This is the main beam in the left leg of a driverless reach truck for cold stores, 150 a year. Sizes are x aft of the load-wheel axle and z above the floor. The wheel pushes up with 22 kN at x 0, through a housing that leaves room for the beam from x 139. The housing's 20 mm plate lies on the outer face with M16 screws at (176, 111) and (324, 111), M8 at (330, 186) and (330, 215), and a 20 mm dowel at (238, 175). A roller track, z 55 to 255, is welded to the inner face from x 212 to x 1,204; it is a channel 200 x 70 mm with 25 mm walls. Its front roller presses down 40 kN, at x 254 with the mast reached out and at x 754 with the mast home. With the mast home the wheel pushes up with 17 kN at most. The truck's floor and side wall bear on the beam at z 255, behind x 844. Ahead of that, a cable runs on top, its centre down to z 238. From x 142 to 174 a stop switch hangs over the beam, down to z 192. Two 12 mm leads rise through the beam at x 791. A scanner looks underneath at z 80, behind x 511.

With the mast reached out, the beam bends between wheel and roller with 22 kN x 0.254 m = 5.6 kNm. I flame-cut it from 50 mm S355 plate, impact-tested for the cold store. At the roller it is 155 mm high, so the stress is 5.6 kNm / 200 cm³ = 28 MPa. I want it that low because any give in the leg shows many times over at the top of the mast.

With the mast home the moment at the roller is larger, up to 17 kN x 0.754 m = 12.8 kNm. The beam is 130 mm high there. Alone it would see 91 MPa, and over 200 MPa beside the hole for the leads. But the track is welded to it and has 340 cm³ of its own, enough to carry the whole moment at 38 MPa, so together they stay below that.

The thickness also pays for the joints. It takes M16 threads 36 mm deep and a dowel hole right through, and it leaves 10 mm of steel each side of the 30 mm hole for the two leads.

The outline follows the neighbours. The top is at 170 mm at the front end, 22 mm below the stop switch. It is at 230 mm under the cable and rises to 255 mm to carry floor and wall. The underside is at 75 mm in the leg and at 100 mm further back, 20 mm above the scanner's plane. It steps up again to 130 mm near the rear. Threads and round holes are machined after cutting.

CAD program (build123d, mm):

```python
"""Left leg beam. x 0 lies 54 mm aft of the load-wheel axle, so each x here is 54 less than in the brief; y 0 is the truck's middle and z 0 the floor."""

from build123d import *

LEFT, RIGHT = -1, 1
UP = (0, 0, 1)
AFT = (1, 0, 0)
PITCH = {3: 0.5, 4: 0.7, 5: 0.8, 6: 1, 8: 1.25, 10: 1.5, 12: 1.75, 14: 2, 16: 2, 20: 2.5, 24: 3}
TRACK_DEPTH = 200
FRAME_Y, FRAME_T, BEAM_T = 508, 20, 50
BEAM_Y = FRAME_Y - FRAME_T
TRACK_Z = 155
FRAME_TOP = TRACK_Z + TRACK_DEPTH / 2
FRAME_STEP_Z = 130
BEAM_OUTLINE = ((85, 75), (415, 75), (457, 100), (895, 100), (895, FRAME_STEP_Z, 6), (1150, FRAME_STEP_Z), (1150, FRAME_TOP), (790, FRAME_TOP), (765, 230), (150, 230), (130, 170), (85, 170))
DOWEL_D = 20
SHOE_WAY = (737, BEAM_T / 2 - BEAM_Y)
SHOE_WAY_D = 30
LEG_BOLTS, LEG_SCREWS, LEG_DOWEL = ((122, 111), (270, 111)), ((276, 186), (276, 215)), (184, 175)


def at(x, y, z, way=UP):
    """A place whose z axis points out of the work."""
    way = Vector(way).normalized()
    return Plane((x, y, z), x_dir=(0, 1, 0) if abs(way.X) > 0.99 else Vector(AFT) - way * way.X, z_dir=way).location


def out(side):
    return (0, side, 0)


def flank(y, points, side=RIGHT, facing=1):
    """Places (x, z) on a side face."""
    return [at(x, side * y, z, out(side * facing)) for x, z in points]


def outline(plane, points, r=0):
    """A closed outline with rounded corners; a third number gives a corner its own radius."""
    with BuildSketch(plane) as sketch:
        with BuildLine():
            Polyline(*(p[:2] for p in points), close=True)
        make_face()
        for p in points:
            if radius := (p[2] if len(p) > 2 else r):
                fillet(sketch.vertices().sort_by_distance((*p[:2], 0))[0], radius)
    return sketch.sketch


def side_plane(y=0):
    """Sketch plane (x, z)."""
    return Plane.XZ.offset(-y)


def post(d, z0, z1, *places, mode=Mode.ADD):
    """Round bosses from z0 to z1 along the places' axes."""
    with Locations(*(p * Pos(0, 0, (z0 + z1) / 2) for p in places or [Pos()])):
        Cylinder(d / 2, abs(z1 - z0), mode=mode)


def holes(d, depth, *places):
    post(d, -depth, 0, *places, mode=Mode.SUBTRACT)


def taps(d, depth, *places):
    """Blind threads, with the core hole three pitches deeper."""
    holes(d, depth, *places)
    holes(round((d - PITCH[d]) * 20) / 20, depth + 3 * PITCH[d], *places)


side = LEFT

with BuildPart() as part:
    extrude(outline(side_plane(side * BEAM_Y), BEAM_OUTLINE), BEAM_T, dir=out(-side))
    taps(16, 36, *flank(BEAM_Y, LEG_BOLTS, side))
    taps(8, 20, *flank(BEAM_Y, LEG_SCREWS, side))
    holes(DOWEL_D, BEAM_T, *flank(BEAM_Y, [LEG_DOWEL], side))
    if side == LEFT:
        holes(SHOE_WAY_D, TRACK_DEPTH, Pos(*SHOE_WAY, FRAME_TOP))

result = part.part
```
